Two fixed feet keep the nose of a 1.7 kg soccer robot off the carpet while it slides about at up to 1 m/s. Each stands under a 5 mm plastic deck whose underside is 9 mm above the floor, at a 3.4 mm hole, and its lowest point is level with the tyres. It normally carries under 1 N, at worst the robot's whole weight of 17 N, and must ride over 2 mm carpet seams from any direction; 20 are needed a year.

Seams can come from any side, so the sole is round: a shallow cone with a 5 mm flat in the middle, rising 3.2 mm to a rim of 22 mm. A 2 mm seam therefore meets the slope and not the upright edge.

Acetal slides well on carpet and turns cleanly, and 17 N is nothing to a solid piece of this size. The body fills the whole 9 mm under the deck, so its broad top seats flat and keeps the foot upright.

An M3 thread runs right through. It takes one screw from above, driven with a hexagon key before the roller motor goes in over it. A 12 mm screw with a 0.5 mm spring washer goes 6.5 mm into the skid and ends 2.5 mm above the floor, so no steel touches the carpet.

The model, in build123d:

```python
"""Skid. It fills the room under the deck, and is tapped right through."""

from build123d import *

LOWER_Z = 9
SOLE_D = 22
SOLE_FLAT = 5
SOLE_RISE = 3.2


def turned(points):
    """A solid of revolution about Z from (radius, z) points."""
    with BuildPart() as part:
        with BuildSketch(Plane.XZ):
            Polygon(*points, align=None)
        revolve(axis=Axis.Z)
    return part.part


def sole(high):
    """A skid's shallow cone stands on z = 0."""
    return turned([(0, 0), (SOLE_FLAT / 2, 0), (SOLE_D / 2, SOLE_RISE), (SOLE_D / 2, high), (0, high)])


with BuildPart() as skid:
    add(sole(LOWER_Z))
    Hole(3 / 2)

result = skid.part
```
